This is the front window of a threaded sensor, and it has to keep out water at 0.1 bar. All depths are from the housing's front face.

The housing bore is 15.2 mm, opening from 1.1 mm depth to 15.9 mm at the face. Inside stands a black holder. Its nose is 11.6 mm across, starts at 3.0 mm and ends at 6.5 mm against a 15 mm collar, with a 0.4 mm root radius. The window is to be fixed to this nose, and that joint must stay dry. An O-ring, 13.5 mm bore and 1 mm cord, must seal window to housing just ahead of the collar.

Lens and films, 11.4 mm across, start at 1.6 mm. A divider 1 mm thick and 7 mm wide reaches forward to 1.0 mm; it must set the window's angle and block stray light. Two polarised 660 nm beams, 4.1 mm wide, pass 2.7 mm either side of the axis. One film's axis runs along the divider's width, the other's square to it. Daylight of other colours is unwelcome. The window may stand 1 mm proud. We need 100,000 a year.

A flat disc would leave its glued edge in the wet, so I make a cup that carries the O-ring ahead of its own bond. It is injection moulded in clear red acrylic, which passes 660 nm and dims other daylight.

The skirt's last 1.5 mm is 13.7 mm across. That stretches the ring slightly and leaves 0.75 mm for its 1 mm cord. The skirt's 11.7 mm bore laps the nose by about 3 mm, with 0.05 mm for glue; a chamfer at its end takes the excess. The end rests on the collar, which takes the water's push.

The front is 1.7 mm thick. Its 15.7 mm rim stands 0.4 mm proud and leaves 0.1 mm to the housing's lead-in. Inside, a keyway 7.2 x 1.1 x 0.4 mm takes the divider's tip. It fixes the angle, so the melt's line of flow lies along a polariser's axis, where moulding stress leaks little light. The mould parts at the front face, so no flash crosses the O-ring's seat.

CAD program (CadQuery, mm):

```python
"""Window. Red filter cup. It carries the O-ring, so that its glued lap on the holder's nose stays dry.
The divider keys it with its line of flow along a film's axis, where moulding stress leaks little light."""

from math import radians, tan
import cadquery as cq

DRAFT, INSIDE_R = 0.6, 0.4
SLOPE = tan(radians(DRAFT))
LEAD_IN_L = 1.1
RIM_D, RIM_H = 15.7, 0.4
WINDOW_D, WINDOW_T, WINDOW_BORE, SKIRT_D, SKIRT_L, KEYWAY_L = 15, 1.7, 11.7, 13.7, 1.5, 0.4
FILM_T = 0.2
PLATE_T = 1.2
PLATE_DRAFT = 2
DIVIDER_T, DIVIDER_W, PLAY = 1, 7, 0.1
END_PLAY = 0.3  # between the window and the films
FILM_AT = WINDOW_T - RIM_H + END_PLAY
HOLDER_AT = FILM_AT + FILM_T + PLATE_T
NOSE_L = 3.5
COLLAR_AT = HOLDER_AT + NOSE_L

rim, wall, skirt, bore = RIM_D / 2, WINDOW_D / 2, SKIRT_D / 2, WINDOW_BORE / 2
floor, step = WINDOW_T - RIM_H, COLLAR_AT - SKIRT_L
section = (
    cq.Sketch()
    .polygon([
        (0, -RIM_H), (rim, -RIM_H), (rim - SLOPE * RIM_H, 0), (wall, LEAD_IN_L),
        (wall - SLOPE * (step - LEAD_IN_L), step), (skirt, step), (skirt, COLLAR_AT),
        (bore + INSIDE_R, COLLAR_AT), (bore, COLLAR_AT - INSIDE_R),  # this chamfer takes the spare glue
        (bore - SLOPE * (COLLAR_AT - INSIDE_R - floor), floor), (0, floor), (0, -RIM_H)])
    .vertices(cq.selectors.NearestToPointSelector((bore, floor, 0)))
    .fillet(INSIDE_R)
)
window = (
    cq.Workplane("XZ")
    .placeSketch(section)
    .revolve(360, (0, 0, 0), (0, 1, 0))
    .copyWorkplane(cq.Workplane("XY", origin=(0, 0, floor)))
    .slot2D(DIVIDER_W + 2 * PLAY, DIVIDER_T + PLAY, 90)
    .cutBlind(-KEYWAY_L, taper=PLATE_DRAFT)
)

result = window
```
